Design the rim for a student robot car's wheel, pushed on by hand and used indoors; 80,000 are made a year. Positions are from the wheel's middle plane. The shaft end is 5.4 mm across with flats 3.5 apart, and its tip lies 11.1 mm inboard. The gearbox's face is 19.6 mm inboard, and screw heads 5.6 mm across come out to 14.2 mm inboard, centred 22.3 mm from the axle. The rubber tyre is 26 mm wide and hollow. Its two beads have a bore of 47.6 mm before fitting and lie 9.5 to 11.7 mm from the middle on both sides; outside them its bore steps up to 50 mm, to close over the rim's edge. The wheel carries 2.6 N, 1.5 N sideways at the floor and at most 0.11 N m.

ABS moulds cleanly and takes a press fit on crush ribs. The tyre's bed is an undercut, so two slides form it: seats 48.6 mm across, which stretch the beads by 1 mm, between lips 51 mm across and 1.2 thick. The barrel is 26 mm wide and passes the screw heads by 1.2 mm.

The hub reaches 18.3 mm inboard, 1.3 short of the gearbox, and so covers 7.2 mm of the shaft, lead-in included. Its flats take the torque, and a rib on each round side takes up the scatter.

Five spokes join hub and barrel near the outer face. They are up to 5.4 mm deep, which would sink if solid, so pockets from behind leave roughly 1.5 to 2.3 mm under the face. A 1.2 mm rib behind each spoke ties the hub to the barrel against the side load.

The part in CadQuery (millimetres):

```python
"""Rim."""

import math
import cadquery as cq

DRAFT, FINE_DRAFT = 1, 0.6  # degrees, on moulded walls; on the ribs, the hub and its core
LEAD_IN = 0.3
GRIP = 0.02
CRUSH, CRUSH_R = 0.2, 0.2  # interference over its crush ribs, which still grip where the bore comes out 0.1 large, and their radius
GEARBOX_Y = 38.5
WHEEL_Y = 67.5
BOX_T = 18.8
SHAFT_D = 5.4
SHAFT_FLATS = 3.5
SHAFT_L = 8.5
WHEEL_W = 26
LIP_R, LIP_T, SEAT_R, SEAT_Z = 25.5, 1.2, 24.3, 9
MOUTH_R, LEDGE_R, LEDGE_Z, BARREL_WALL = 23, 21.3, 10.8, 1.4
SPOKES, SPOKE_BACK, SPOKE_FACE, SPOKE_TIP_FACE = 5, 7, 12.4, 11.4
SPOKE_ROOT_R, SPOKE_TIP_R, SPOKE_TIP_W, SPOKE_BLEND, SPOKE_DRAFT = 11, 22, 5, 2.5, 3
POCKET_FROM, POCKET_TO, POCKET_WIDTHS, POCKET_TOP = 9.4, 18.5, (9, 4), 10.1  # behind each spoke
RIB_T, RIB_BOTTOM = 1.2, 3.5
DISH_R, DISH_FLOOR_R, DISH_FLOOR, DISH_WALL = 7.9, 7, 7.5, 1.6
CAP_D, CAP_TOP = 9, 10.3
STUD_R, STUD_D, STUD_H = 5.1, 1.6, 1.3
DIMPLE_R, DIMPLE_D, DIMPLE_FLOOR = 14.5, 1.8, 11.5
HUB_D, HUB_END = 8.5, -18.3
HUB_CORE_D = 3.3
SHAFT_END = BOX_T / 2 + SHAFT_L


def polar(radius, degrees):
    return radius * math.cos(math.radians(degrees)), radius * math.sin(math.radians(degrees))


def rise(length, degrees=DRAFT):
    return length * math.tan(math.radians(degrees))


def two_flats(diameter, flats):
    return cq.Sketch().circle(diameter / 2).rect(2 * diameter, flats, mode="i").clean()


def rib_centre(shaft):
    """How far from the middle of a shaft of this size a crush rib has its centre."""
    return (shaft - CRUSH) / 2 + CRUSH_R


def shaft_seat(depth):
    """The room for the TT gearmotor's two-flat shaft end, from z = 0 up: snug, with a crush rib on each round and a lead-in."""
    centre = rib_centre(SHAFT_D)
    bore = two_flats(SHAFT_D - GRIP, SHAFT_FLATS - GRIP).push([(centre, 0), (-centre, 0)]).circle(CRUSH_R, mode="s")
    mouth, throat = (two_flats(SHAFT_D + grow, SHAFT_FLATS + grow) for grow in (2 * LEAD_IN, -2 * CRUSH))
    lead_in = cq.Workplane("XY").placeSketch(mouth, throat.moved(cq.Location((0, 0, 2 * LEAD_IN)))).loft(ruled=True)
    return cq.Workplane("XY").placeSketch(bore).extrude(depth).union(lead_in)


side, seat_end = WHEEL_W / 2, WHEEL_W / 2 - LIP_T - 0.1

corners = []
for k in range(SPOKES):
    spread = math.degrees(math.asin(SPOKE_TIP_W / 2 / SPOKE_TIP_R))
    angle = k * 360 / SPOKES
    corners += [polar(SPOKE_TIP_R, angle - spread), polar(SPOKE_TIP_R, angle + spread), polar(SPOKE_ROOT_R, angle + 180 / SPOKES)]
reach = SPOKE_ROOT_R + 1
star = (
    cq.Sketch()
    .polygon([*corners, corners[0]])
    .vertices(cq.selectors.BoxSelector((-reach, -reach, -1), (reach, reach, 1)))
    .fillet(SPOKE_BLEND)
)
rim = cq.Workplane("XY", origin=(0, 0, SPOKE_BACK)).placeSketch(star).extrude(side - SPOKE_BACK, taper=SPOKE_DRAFT)

# the spokes' face falls toward the ledge
rim = rim.cut(
    cq.Workplane("XZ")
    .polyline([(0, SPOKE_FACE), (DISH_R + 1, SPOKE_FACE), (LEDGE_R - 0.8, SPOKE_TIP_FACE), (SPOKE_TIP_R + 1, LEDGE_Z - 1.6), (SPOKE_TIP_R + 1, side + 1), (0, side + 1)])
    .close()
    .revolve()
)

# pockets behind the spokes
wide, narrow = POCKET_WIDTHS
pocket = (
    cq.Workplane("XY", origin=(0, 0, SPOKE_BACK))
    .polyline([(POCKET_FROM, -wide / 2), (POCKET_TO, -narrow / 2), (POCKET_TO, narrow / 2), (POCKET_FROM, wide / 2)])
    .close()
    .extrude(POCKET_TOP - SPOKE_BACK, taper=DRAFT)
)
for k in range(SPOKES):
    rim = rim.cut(pocket.rotate((0, 0, 0), (0, 0, 1), k * 360 / SPOKES))

# ribs from hub to barrel
rim = rim.union(
    cq.Workplane("XY", origin=(0, 0, POCKET_TOP))
    .polarArray(HUB_D / 2 - 1, 0, 360, SPOKES)
    .rect(SPOKE_TIP_R - HUB_D / 2 + 1, RIB_T, centered=(False, True))
    .extrude(RIB_BOTTOM - POCKET_TOP, taper=FINE_DRAFT)
)

# barrel, with a bead seat and a lip on each side
rim = rim.union(
    cq.Workplane("XZ")
    .polyline([
        (LEDGE_R, SPOKE_BACK), (MOUTH_R, -SEAT_Z), (MOUTH_R + 0.3, -side), (LIP_R - 0.3, -side), (LIP_R, 0.3 - side), (LIP_R, LIP_T - side), (SEAT_R, -seat_end), (SEAT_R, -SEAT_Z),
        (LEDGE_R + BARREL_WALL, SPOKE_BACK), (SEAT_R, SEAT_Z), (SEAT_R, seat_end), (LIP_R, side - LIP_T), (LIP_R, side - 0.3), (LIP_R - 0.3, side), (MOUTH_R + 0.4, side), (MOUTH_R, side - 0.4),
        (MOUTH_R - 0.2, LEDGE_Z + 0.2), (LEDGE_R + 0.2, LEDGE_Z),
    ])
    .close()
    .revolve()
)

# hub, and the back of the dish
floor = DISH_FLOOR - DISH_WALL
rim = rim.union(
    cq.Workplane("XZ")
    .polyline([(0, HUB_END), (HUB_D / 2, HUB_END), (HUB_D / 2 + rise(floor - HUB_END, FINE_DRAFT), floor), (DISH_R, floor), (DISH_R + 1, SPOKE_BACK), (0, SPOKE_BACK)])
    .close()
    .revolve()
)

# dish round the centre cap
dish = (
    cq.Sketch()
    .polygon([(0, CAP_TOP), (CAP_D / 2 - 0.1, CAP_TOP), (CAP_D / 2, DISH_FLOOR), (DISH_FLOOR_R, DISH_FLOOR), (DISH_R - 0.4, SPOKE_FACE - 0.5), (DISH_R + 0.4, side), (0, side), (0, CAP_TOP)])
    .vertices(cq.selectors.NearestToPointSelector((CAP_D / 2, CAP_TOP, 0)))
    .fillet(0.7)
)
rim = rim.cut(cq.Workplane("XZ").placeSketch(dish).revolve())

stud = cq.Solid.makeCone(STUD_D / 2, STUD_D / 2 - 0.1, STUD_H)
rim = rim.union(
    cq.Workplane("XY", origin=(0, 0, DISH_FLOOR))
    .polarArray(STUD_R, 180 / SPOKES, 360, SPOKES)
    .eachpoint(lambda loc: stud.moved(loc), True)
)
dimple = cq.Solid.makeCone(DIMPLE_D / 2 - 0.3, DIMPLE_D / 2 + 0.3, 1)
rim = rim.cut(
    cq.Workplane("XY", origin=(0, 0, DIMPLE_FLOOR))
    .polarArray(DIMPLE_R, 0, 360, SPOKES)
    .eachpoint(lambda loc: dimple.moved(loc), True)
)

shaft_end = GEARBOX_Y + SHAFT_END - WHEEL_Y
rim = rim.cut(shaft_seat(shaft_end - HUB_END).translate((0, 0, HUB_END)))

# cored up into the cap
depth = CAP_TOP - DISH_WALL - shaft_end
core = cq.Solid.makeCone(HUB_CORE_D / 2, HUB_CORE_D / 2 - rise(depth, FINE_DRAFT), depth, cq.Vector(0, 0, shaft_end))
rim = rim.cut(cq.Workplane(obj=core))

result = rim
```
